This hollow spindle turns one stirring paddle of a laboratory tester at up to 250 rpm. Twelve per machine make 1,440 a year. Heights are from its lower face.

Two bearings, 17 mm bore and 10 mm wide, sit at 3 to 13 and 51 to 61 mm, with a loose spacer 38 mm long between their inner rings, and must be held on it at both ends. A toothed pulley with a 17 mm bore sits from 67.5 to 88 mm. At the top, at 105.5 mm, a slit collet, 14 mm across and tapering at 15° to the axis, is pressed in by a nut with an M17x1 thread that needs 14 mm of length.

A 9.5 mm shaft slides right through by hand and is gripped by the collet. The blade's foot hangs 188 mm below the spindle and must run true within a few tenths. Torque is 0.05 N m, or 2.4 if the paddle jams. There is some vapour from warm, acidic media.

Running true comes from two places: the collet at the top and a close guide at the foot. I ream the lowest 40.5 mm to 9.55 mm and open the rest to 10, so only a short length needs the fine bore. With 0.025 mm of play to each side at the foot and the collet 105 mm above, the blade's foot moves by 0.025 × 293 / 105 = 0.07 mm.

A 22 mm flange, 3 mm thick, carries the lower bearing, and a groove for a 17 mm circlip holds the upper one. Bearings and pulley share one ground seat of 17.005 mm. A wheel can't grind a sharp corner between seat and flange, and the bearing clears a radius of only 0.3 mm there. So I turn an undercut into the seat against the flange, 1 mm wide and 0.2 mm deep; the wheel runs out into it, and the bearing seats on the flange. Above a relief 3 mm long comes the M17x1 thread, and the mouth is cut to the collet's 15°.

Stainless 303 turns freely and should stand a little vapour. The relief, 15.4 mm over a 10 mm bore, carries the whole torque from pulley to collet, and sees 4 MPa in a jam. Cone and guide are cut before the seat is ground.

The model, in build123d:

```python
"""Spindle. The bearing seat is ground; stock is what the lathe leaves on it."""

import math
from build123d import *

HUB_LIP = 2
BEARING_BORE = 17
BEARING_W = 10
SPACER_L = 38
SPINDLE_SEAT = BEARING_BORE + 0.005  # k5
BEARING_TOP = HUB_LIP + 2 * BEARING_W + SPACER_L
SPINDLE_L, SPINDLE_FLANGE_D, SPINDLE_FLANGE_T, SPINDLE_GUIDE, SPINDLE_THREAD = 105.5, 22, 3, 40.5, (17, 1, 14)
COLLET_D = 14
COLLET_ANGLE = 15
SHAFT_D = 9.5
ROD_D = SHAFT_D


def outline(points, plane=Plane.XY):
    """A closed sketch through the points; a third number rounds that corner."""
    with BuildSketch(plane) as sketch:
        with BuildLine():
            Polyline(*[p[:2] for p in points], close=True)
        make_face()
        for p in points:
            if len(p) > 2:
                fillet(sketch.vertices().sort_by_distance((*p[:2], 0))[0], p[2])
    return sketch.sketch


def spun(points, mode=Mode.ADD):
    """Revolves a half section of (radius, z) about z."""
    revolve(outline(points, Plane.XZ), Axis.Z, mode=mode)


stock = 0.0

r, (thread, pitch, length), top = SPINDLE_SEAT / 2 + stock, SPINDLE_THREAD, SPINDLE_L
groove, relief, guide, way = SPINDLE_FLANGE_T + BEARING_TOP - HUB_LIP, top - length - 3, SHAFT_D / 2 + 0.025, ROD_D / 2 + 0.25
cone = (COLLET_D / 2 - way) / math.tan(math.radians(COLLET_ANGLE))
with BuildPart() as spindle:
    spun([(guide + 0.5, 0), (SPINDLE_FLANGE_D / 2, 0), (SPINDLE_FLANGE_D / 2, SPINDLE_FLANGE_T),
          (8.3, SPINDLE_FLANGE_T), (8.3, SPINDLE_FLANGE_T + 1), (r, SPINDLE_FLANGE_T + 1),  # undercut, where the grinding wheel runs out
          (r, groove), (8.1, groove), (8.1, groove + 1.1), (r, groove + 1.1),  # groove for a DIN 471 circlip 17 x 1
          (r, relief), (thread / 2 - 0.8, relief), (thread / 2 - 0.8, top - length), (thread / 2, top - length), (thread / 2, top - 0.7), (thread / 2 - 0.7, top),
          (COLLET_D / 2, top), (way, top - cone), (way, SPINDLE_GUIDE), (guide, SPINDLE_GUIDE), (guide, 0.5)])

result = spindle.part
```
